One wing of a drone hangs on this shaft and turns with it; 20 a year.

Datum: the shaft's inner end, X toward the wing.
- X 2.5 to 8.5: a plastic gear with two opposed lugs, 3 mm wide, reaching in to 5.8 mm across. It brings 0.8 N m, peak 1.4. A standard circlip for 8 mm shafts goes behind it and holds 200 N outward.
- X 9.2 to 13.2 and 28.8 to 32.8: ball bearings, 8 mm bore. The outer is a press fit; the inner goes on last.
- X 33.6 to 40.4: the wing's fork, 8.1 mm between jaws, takes the torque.
- From X 60: the wing's spar, a tube just under 8 mm outside, is glued in. The wing's pocket is 10 mm wide, with a round end that closes at X 83.
- Four leads in a 5.6 mm liner enter at X 0 and must leave sideways between fork and spar.
- Thrust: 8 N across the axis at X 179.

The shaft must be hollow, slotted and still strong, so I choose 7075-T6, turned from 10 mm drawn bar. The bar's own surface serves as the shank and fits the wing's pocket.

Both journals are turned in one chucking. The outer is 8.008 mm for the press fit. The inner is 7.98 mm, so the outer bearing slides over it and the inner one slips on. Thrust bends the outer journal with 8 × 148 N mm, about 30 MPa.

The bore is 5.5 mm, which grips the liner, and opens to 8 mm over the last 18 mm for the spar. Two slots 3 mm wide take the gear's lugs. The circlip groove is 7.6 mm across; less the slots it bears on about 3.2 mm², or 62 MPa at 200 N.

Flats 8 mm apart fit the fork. A window 16 × 5 mm, from X 42 to 58, lets the leads out on one side.

The model, in build123d:

```python
"""Pivot shaft. Its inner end, the brief's X 0, is at x = 22 here."""

from build123d import *

ROOT = 62.5
SPAR_D = 8
SPAR_START = 82
PLATE_IN = 55.5
BLOCK_X = 43
BLOCK_W = 22
BLOCK_IN, BLOCK_OUT = BLOCK_X - BLOCK_W / 2, BLOCK_X + BLOCK_W / 2
BEARING_W = 4
FLANGE_T = 0.8
BEARING_IN, BEARING_OUT = BLOCK_IN - FLANGE_T, BLOCK_OUT + FLANGE_T
GEAR_X, GEAR_W = 24.5, 6
LUG_W = 3
SHAFT_IN, SHAFT_OUT, SHAFT_BORE = 22, 100, 5.5
JOURNAL_D, SLIP_D, RELIEF_D = 8.008, 7.98, 7.95                             # the outer bearing slips over the inner journal on to its press-fit seat
SHANK_D = 10
SHANK_FLATS = 8
WINDOW_FROM, WINDOW_TO, WINDOW_W = 64, 80, 5
SHAFT_CHAMFER = 0.3
CLIP_GROOVE_D = 7.6
CLIP_GROOVE_W = 0.9
CLIP_X = GEAR_X - 0.1 - CLIP_GROOVE_W                                       # the groove leaves room for a block 0.2 too wide


def outline(*points):
    """A flat face through the points, whichever way round they run."""
    area = sum(a[0] * b[1] - b[0] * a[1] for a, b in zip(points, points[1:] + points[:1]))
    return Face(Wire.make_polygon(points if area > 0 else points[::-1]))


def cuboid(xs, ys, zs):
    (x0, x1), (y0, y1), (z0, z1) = sorted(xs), sorted(ys), sorted(zs)
    return Solid.make_box(x1 - x0, y1 - y0, z1 - z0, Plane((x0, y0, z0)))


def across(y):
    """The sketch plane (x, z) at that y; it extrudes toward -y."""
    return Plane.XZ.offset(-y)


def shaft_profile():
    """The outside of the pivot shaft as (x, diameter), from its inner end."""
    c = SHAFT_CHAMFER
    seat_in, seat_out = BEARING_IN + BEARING_W, BEARING_OUT - BEARING_W
    return [(SHAFT_IN, RELIEF_D - 2 * c), (SHAFT_IN + c, RELIEF_D), (BEARING_IN - c, RELIEF_D), (BEARING_IN, SLIP_D),
            (seat_in, SLIP_D), (seat_in + 1, RELIEF_D), (seat_out - 1, RELIEF_D), (seat_out, JOURNAL_D),
            (BEARING_OUT, JOURNAL_D), (BEARING_OUT, SHANK_D), (SHAFT_OUT - c, SHANK_D), (SHAFT_OUT, SHANK_D - 2 * c)]


c = SHAFT_CHAMFER
bore = [(SHAFT_OUT, SPAR_D + 2 * c), (SHAFT_OUT - c, SPAR_D), (SPAR_START, SPAR_D), (SPAR_START, SHAFT_BORE),
        (SHAFT_IN + c, SHAFT_BORE), (SHAFT_IN, SHAFT_BORE + 2 * c)]
with BuildPart() as shaft:
    with BuildSketch():
        add(outline(*[(x, d / 2) for x, d in shaft_profile() + bore]))
        with Locations((CLIP_X, CLIP_GROOVE_D / 2)):
            Rectangle(CLIP_GROOVE_W, 1, align=(Align.MIN, Align.MIN), mode=Mode.SUBTRACT)
    revolve(axis=Axis.X)
    for side in (-1, 1):
        add(cuboid((PLATE_IN, ROOT), (-SHANK_D, SHANK_D), (side * SHANK_FLATS / 2, side * SHANK_D)), mode=Mode.SUBTRACT)
    with BuildSketch():
        SlotCenterPoint((SHAFT_IN, 0), (GEAR_X + GEAR_W, 0), LUG_W)
    extrude(amount=SHANK_D, both=True, mode=Mode.SUBTRACT)
    with BuildSketch(across(0)):
        with Locations(((WINDOW_FROM + WINDOW_TO) / 2, 0)):
            SlotOverall(WINDOW_TO - WINDOW_FROM, WINDOW_W)
    extrude(amount=SHANK_D, mode=Mode.SUBTRACT)

result = shaft.part
```
